A soldering iron hangs from a vertical shaft and must lean by different angles, while its tip stays on the shaft's axis within 0.2 mm. This part joins the shaft's clamp to the iron's carrier. Datum: the tip; x sideways, z up, y back.

- Clamp: rear face at y = 17, 30 mm wide; M5 screw from the front at (0, 171), two 4 mm dowels at (±10, 171).
- Carrier, behind the part: two M4 screws on a 162 mm radius about the tip and two 4 mm dowels on a 180 mm radius, each pair 7.5 degrees apart: one on the iron's centre line, the other toward the shaft.
- Leans from 10 degrees or less to 15 or more, in steps of at most 5 degrees, reset with a hex key.
- If the tip is driven into something, it pushes up with 300 N.

If the carrier's holes lie on arcs about the tip, the lean changes and the tip stays put. So the plate is a ring segment, 154 to 188 mm in radius, with two rows of eleven holes every 3.75 degrees. The inner row is tapped M4; the outer is reamed to 4.02 mm.

The dowels, not the screws, set the angle. An m6 dowel measures 4.004 to 4.012 mm, so it has 0.008 to 0.016 mm of play. The carrier's dowels stand 23.5 mm apart and let the tip move by up to 0.016 x 180 / 23.5 = 0.12 mm. The clamp's stand 20 mm apart and add up to 0.016 x 171 / 20 = 0.14 mm. Together that is 0.26 mm, 0.06 mm too much. So the plate is turned one way against the clamp's dowels as the M5 screw is tightened, and the carrier the other way against its own at every reset. The two plays then cancel to within 0.14 - 0.008 x 180 / 23.5 = 0.08 mm, inside the 0.2 mm.

The outline is laser cut from 6.35 mm 6061-T6. The rows are finished on the mill from the rear, the clamp's dowel holes from the front, and the plate is anodised. The dowel holes are plugged for this: a film of 0.01 mm would narrow them to about 4.01 mm, and an m6 dowel can measure 4.012 mm.

A blocked tip twists the plate with 300 N x 20 mm = 6 N m. Across the 26 mm left beside the holes, that is about 20 MPa.

The model, in FreeCAD:

```python
"""Arc plate. The inner row is tapped for the carrier's screws, and the outer row reamed for its dowels, which keep the tip on the shaft's axis at every lean."""

import math
import FreeCAD as App
import Part
from FreeCAD import Vector

FRONT = Vector(0, -1, 0)
REAR = Vector(0, 1, 0)
SIDES = (-1, 1)
LEAD_IN = 0.5
DOWEL_SLIP = 4.02
PLATE_T = 6.35
TILT_STEP = 3.75
ARC_IN, ARC_OUT, ARC_ROWS, ARC_HALF, ARC_Y = 154, 188, (162, 180), 22.5, 17
ARC_SCREW = (0, 171)
ARC_DOWELS = [(s * 10, 171) for s in SIDES]
CARRIER_Y = ARC_Y + PLATE_T


def facing(points, y):
    return [Vector(x, y, z) for x, z in points]


def drill(shape, way, points, d, depth):
    return shape.cut([Part.makeCylinder(d / 2, depth, p, -way) for p in points])


def countersink(shape, way, points, d, mouth):
    return shape.cut([Part.makeCone(mouth / 2, d / 2, (mouth - d) / 2, p, -way) for p in points])


def seat(shape, way, points, d, depth):
    """A fitting bore with its lead-in."""
    shape = drill(shape, way, points, d, depth)
    return countersink(shape, way, points, d, d + 2 * LEAD_IN)


def spoke(r, a):
    return r * math.sin(math.radians(a)), r * math.cos(math.radians(a))


tapped, reamed = ([spoke(r, k * TILT_STEP) for k in range(-5, 6)] for r in ARC_ROWS)

outer = facing([spoke(ARC_OUT, a) for a in (-ARC_HALF, 0, ARC_HALF)], CARRIER_Y)
inner = facing([spoke(ARC_IN, a) for a in (ARC_HALF, 0, -ARC_HALF)], CARRIER_Y)
outline = Part.Wire([
    Part.Arc(*outer).toShape(),
    Part.makeLine(outer[-1], inner[0]),
    Part.Arc(*inner).toShape(),
    Part.makeLine(inner[-1], outer[0]),
])
plate = Part.Face(outline).extrude(FRONT * PLATE_T)
plate = plate.makeFillet(2, [e for e in plate.Edges if e.BoundBox.YLength > PLATE_T / 2])
plate = drill(plate, REAR, facing(tapped, CARRIER_Y), 4, PLATE_T)
plate = seat(plate, REAR, facing(reamed, CARRIER_Y), DOWEL_SLIP, PLATE_T)
plate = drill(plate, FRONT, facing([ARC_SCREW], ARC_Y), 5, PLATE_T)
plate = seat(plate, FRONT, facing(ARC_DOWELS, ARC_Y), DOWEL_SLIP, PLATE_T)

result = plate
Part.show(result)
```
